Between the motor pinion and the axle gear of a small solar car sits an intermediate gear, free on a fixed pin. All axial positions are from the middle rail's face.

- Pin: steel, 3 mm. A 0.5 mm washer lies on the rail, and the next rail is at 16 mm.
- Pinion: acetal, 12 teeth, module 0.5, 20°, shifted by +0.3; axis 13.5 mm from the pin; teeth from 0.5 to 5.0 mm.
- Axle gear: acetal, 40 teeth, module 0.5, unshifted, each tooth thinned by 0.1 mm for backlash; axis 14.5 mm away on the other side; teeth anywhere from 5.2 to 8.8 mm as it floats.
- A 6.2 mm sleeve on the axle gear's axis passes below those teeth and must be cleared.
- A shove on the car puts 5 N on the axle gear's teeth and 2.1 N on the pinion's.
- Side pushes must not take it out of mesh.
- Damp storage.

Quantity: 3,000 a year.

The centre distances settle the teeth: 2 x 13.5 / 0.5 - 12 = 42, and 2 x 14.5 / 0.5 - 40 = 18. Both rings are moulded as one piece, so no joint carries the torque. PA6 runs well against acetal and on a dry steel pin.

The 42-tooth ring is 3 mm wide and shifted by -0.3 to suit the pinion. Its tips pass the axle sleeve by 14.5 - 10.85 - 3.1 = 0.55 mm. The 18-tooth ring is 5.5 mm wide, so the axle gear stays fully engaged wherever both float.

A 6.2 mm sleeve brings the length to 14.9 mm. With the washer that leaves 0.6 mm in the bay, and the large ring never comes within 1.1 mm of the axle gear's face.

The 5 N gives 5 / (3 x 0.5 x 0.31) = 11 MPa in the small teeth. Deep roots, 1.35 modules, leave 0.175 mm at the tips for swelling. The bore is 3.2 mm and opens slightly along the sleeve, for draft.

The part in CadQuery (millimetres):

```python
"""Double gear. z = 0 is the large ring's face toward the middle rail, 0.5 to 1.1 mm from the rail's face as the gear floats."""

from math import acos, cos, pi, radians, sin, tan
import cadquery as cq

WASHER_T = {4: 0.8, 3: 0.5}
DRAFT, LEAD_IN = 1, 0.3  # on moulded pieces, and at the mouths of bores
SPACER_L = 16
MODULE, PRESSURE_ANGLE, BACKLASH, ROOT_R = 0.5, 20, 0.1, 0.2
DEDENDUM = 1.35  # in modules: the tips stay clear of the round roots when the nylon gear has swollen
LARGE_TEETH = 42
SMALL_TEETH = 18
PINION_SHIFT = 0.3
GEAR_W, SMALL_W, SLEEVE_D, DOUBLE_BORE = 3, 5.5, 6.2, 3.2
GEAR_FLOAT = 0.6
DOUBLE_L = SPACER_L - WASHER_T[3] - GEAR_FLOAT
HUB_FILLET = 0.7


def spur(teeth, shift=0.0, backlash=0.0, gap_on_x=False):
    """The outline of an involute spur gear with round roots, and a tooth or a gap on +x."""
    alpha, pitch = radians(PRESSURE_ANGLE), MODULE * teeth / 2
    base, tip, root = pitch * cos(alpha), pitch + MODULE * (1 + shift), pitch - MODULE * (DEDENDUM - shift)
    space = MODULE * (pi / 2 - 2 * shift * tan(alpha)) + backlash
    start = max(base, root + ROOT_R)
    radii = [start + (tip - start) * share for share in (0, 0.15, 0.4, 0.7, 1)]

    def polar(r, angle):
        return (r * cos(angle), r * sin(angle))

    def flank(r, side, middle):
        roll = acos(base / r)
        angle = space / (2 * pitch) - tan(alpha) + alpha + tan(roll) - roll
        return polar(r, middle + side * angle)

    step = 2 * pi / teeth
    first = 0 if gap_on_x else step / 2
    outline = cq.Workplane("XY").moveTo(*flank(tip, -1, first))
    for i in range(teeth):
        gap = first + i * step
        outline = (
            outline.spline([flank(r, -1, gap) for r in radii[-2::-1]], includeCurrent=True)
            .threePointArc(polar(root, gap), flank(start, 1, gap))
            .spline([flank(r, 1, gap) for r in radii[1:]], includeCurrent=True)
            .threePointArc(polar(tip, gap + step / 2), flank(tip, -1, gap + step))
        )
    return outline.close()


large = spur(LARGE_TEETH, -PINION_SHIFT, BACKLASH)
small = spur(SMALL_TEETH, gap_on_x=True)
gear = large.extrude(GEAR_W).union(small.extrude(GEAR_W + SMALL_W))

shoulder = GEAR_W + SMALL_W
sleeve = DOUBLE_L - shoulder
narrowing = sleeve * tan(radians(DRAFT))
gear = gear.union(
    cq.Workplane(obj=cq.Solid.makeCone(SLEEVE_D / 2, SLEEVE_D / 2 - narrowing, sleeve, cq.Vector(0, 0, shoulder)))
)
gear = (
    gear.edges()
    .filter(lambda e: e.geomType() == "CIRCLE" and abs(2 * e.radius() - SLEEVE_D) < 0.01)
    .fillet(HUB_FILLET)
)

bore = (
    cq.Workplane("XZ")
    .polyline(
        [
            (0, 0),
            (DOUBLE_BORE / 2 + LEAD_IN, 0),
            (DOUBLE_BORE / 2, LEAD_IN),
            (DOUBLE_BORE / 2, shoulder),
            (DOUBLE_BORE / 2 + narrowing, DOUBLE_L),
            (0, DOUBLE_L),
        ]
    )
    .close()
    .revolve(360, (0, 0, 0), (0, 1, 0))
)

result = gear.cut(bore)
```
